When the vise is tightened, its screw is driven back against its support with 3 kN while the operator is still turning the crank. A washer is wanted between the two, to take the rubbing.

On one side is the steel screw's shoulder, 20 mm in diameter. On the other is the flat face of a cast-iron support, with the screw's 14.95 mm journal running through it. The gap between shoulder and support is 2 mm. The washer lies in a 30 mm bore in the end of the bed and must not rub on its wall.

Movement is slow, a few turns by hand for each clamping, but it is repeated all day. Oil comes only from a can now and then, and some coolant finds its way in. Order quantity is 400 a year.

Without a washer the steel shoulder would grind on the iron support under full clamping force. A bronze ring between them runs on both with little oil, and it is the cheap part that wears.

The load rests on the ring-shaped area between the 15.1 mm bore and the shoulder's 20 mm, which is 135 mm². At 3 kN that gives 22 N/mm², which tin bronze bears easily at the speed of a hand crank.

The bore leaves 0.15 mm on the journal, so the washer turns freely and stays centred. The outside is 26 mm. It reaches 3 mm beyond the shoulder all round, so the shoulder's edge never runs off it, and it clears the bed's bore by 2 mm. The thickness fills the 2 mm gap.

It is turned from bar, both faces flat and without grooves.

The part in OpenSCAD (millimetres):

```openscad
// Screw thrust washer.

$fn = 96;

eps = 0.01;

// bore, outside and height
bore = 15.1;
outside = 26;
height = 2;

// A cylinder between two heights on the z axis.
module rod(d, span) {
    translate([0, 0, min(span)])
        cylinder(d = d, h = abs(span[1] - span[0]));
}

module make_ring(bore, outside, height) {
    difference() {
        rod(outside, [0, height]);
        rod(bore, [-eps, height + eps]);
    }
}

make_ring(bore, outside, height);
```
